Two hundred small pivots a year, please, four for each robot. They join a push rod to the two levers that rock the robot's wrist, one at each end of the rod.

Measure from the lever's outer face. The lever has a reamed 5 mm hole, at least 5 mm deep. The rod lies on the face. It is 3 mm thick and has a lined bush of 6.02 mm bore and 8 mm outside. The forearm's rail passes 5 mm above the face, and nothing may touch it. The rod must stay on with no help from the rail.

The rod swings 60 degrees each way about the pivot and pulls or pushes with up to 850 N. It should move freely but not rattle. There will be no greasing once the forearm is closed.

With 5 mm between lever and rail there is no room for a nut. A ring in a groove would just fit: with a 0.8 mm groove and 0.5 mm of pin beyond it, it ends at 3.2 + 0.8 + 0.5 = 4.5 mm. But that is nearer the rail than a plain head, and one more part that can come off. So the pivot is one headed pin, pressed into the lever.

The shank is 5.02 mm in diameter and 5 mm long, a 0.02 mm press in the reamed hole. The journal is 5.98 mm, and the step between them seats on the lever's face and sets the height. The journal is 3.2 mm long, which leaves the rod 0.2 mm of float. The flat head, 9 mm across and 1 mm thick, covers the 8 mm bush and ends at 4.2 mm, 0.8 mm short of the rail.

At 850 N the bush carries 850 / (6 × 3) = 47 MPa, and the shank's root bends at about 110 MPa. A dry lined bush wants a hard, smooth partner that doesn't rust. So the pin is turned from 420 stainless, hardened to about 50 HRC, and ground on shank and journal.

The model, in CadQuery:

```python
"""Rod pin. Its shoulder leaves the rod 0.2 of float, and its flat head passes inside the rail. Stock is what is ground off a side."""

import cadquery as cq

ROD_T = 3
ROD_PIN_D, ROD_PIN_SHANK, ROD_PIN_SEAT = 6, 5, 5  # the shank is pressed this deep into a reamed hole
PRESS = 0.04  # interference of a bush
SLIP = 0.02
ROD_PIN_STEPS = ROD_PIN_SHANK + PRESS / 2, ROD_PIN_D - SLIP, ROD_T + 0.2  # shank and journal as ground, and the height of the head

stock = 0

(shank, journal), head = (d / 2 + stock for d in ROD_PIN_STEPS[:2]), ROD_PIN_STEPS[2]

result = (
    cq.Workplane("XZ")
    .polyline([
        (0, -ROD_PIN_SEAT),
        (shank - 0.3 - stock, -ROD_PIN_SEAT),
        (shank, 0.6 + 2 * stock - ROD_PIN_SEAT),
        (shank, 0),
        (journal, 0),
        (journal, head),
        (4.5, head),
        (4.5, head + 1),
        (0, head + 1),
    ])
    .close()
    .revolve(360, (0, 0), (0, 1))
)
```
